The round top of a rack-carrying robot is a painted aluminium plate, 960 mm across. It needs a covering so that steel beams neither slip nor scratch it. This job is the front half; 500 a year.

From the plate's centre: a clear window 190 mm across and 3 mm thick is bonded in the middle, and no beam may touch it. On the midline, 170 mm forward, a lifting eye with a 20 mm collar must sit on steel underneath. A code label of 62 x 92 mm, 1 mm thick and with the long side crosswise, is bonded 365 mm forward.

Up to 500 kg rests on two beams, 400 mm to either side of the middle, and starts and stops at 1 m/s². Floors are dry, but the racks may bring some oil. Total height is tight, so stay within 5 mm.

Grip is easily found here. Starting at 1 m/s² needs a friction of only 1/9.81, about 0.1, and rubber on dry steel gives several times that. I choose NBR because it stands oil, though the grip of an oily beam is to be tested.

At 4 mm the mat is 1 mm higher than the window, so a beam crossing the middle stays off it, and it remains inside the 5 mm allowed.

It's a half disc with the plate's own 480 mm radius, cut flat by laser and bonded down. The straight edge stops 0.5 mm short of the centre line, so the two halves don't push each other up.

Three openings follow the neighbours. The window gets 1 mm of room all round. A 21 mm hole lets the lifting eye's collar down to its steel seat. The label has a cut-out of 70 x 100 mm, 4 mm clear on every side, and lies below the mat's surface, where beams can't rub it.

The model, in FreeCAD:

```python
"""Front mat."""

import math

import FreeCAD as App
import Part
from FreeCAD import Vector

TABLE_D = 960
MAT_T = 4
WINDOW_D = 190
EYES, EYE_COLLAR = [(170, 0), (-170, 0)], 20  # DIN 580 M8 lifting eyes pass the mats and seat on steel bushes
CODE_X = 365
CODE_CUT = (70, 100)
cut_out = True

split_x = 0.5
outer_r = TABLE_D / 2
window_r = WINDOW_D / 2 + 1
outer_y = math.sqrt(outer_r**2 - split_x**2)
window_y = math.sqrt(window_r**2 - split_x**2)

# half ring, open to the window
p1 = Vector(split_x, -outer_y, 0)
p2 = Vector(split_x, outer_y, 0)
p3 = Vector(split_x, window_y, 0)
p4 = Vector(split_x, -window_y, 0)
outline = Part.Wire([
    Part.Arc(p1, Vector(outer_r, 0, 0), p2).toShape(),
    Part.LineSegment(p2, p3).toShape(),
    Part.Arc(p3, Vector(window_r, 0, 0), p4).toShape(),
    Part.LineSegment(p4, p1).toShape(),
])
mat = Part.Face(outline).extrude(Vector(0, 0, MAT_T))

for x, y in EYES:
    mat = mat.cut(Part.makeCylinder(EYE_COLLAR / 2 + 0.5, MAT_T, Vector(x, y, 0)))

if cut_out:
    code = Part.makeBox(*CODE_CUT, MAT_T, Vector(CODE_X - CODE_CUT[0] / 2, -CODE_CUT[1] / 2, 0))
    code = code.makeFillet(2, [e for e in code.Edges if e.BoundBox.ZLength > MAT_T / 2])
    mat = mat.cut(code)

result = mat
Part.show(result)
```
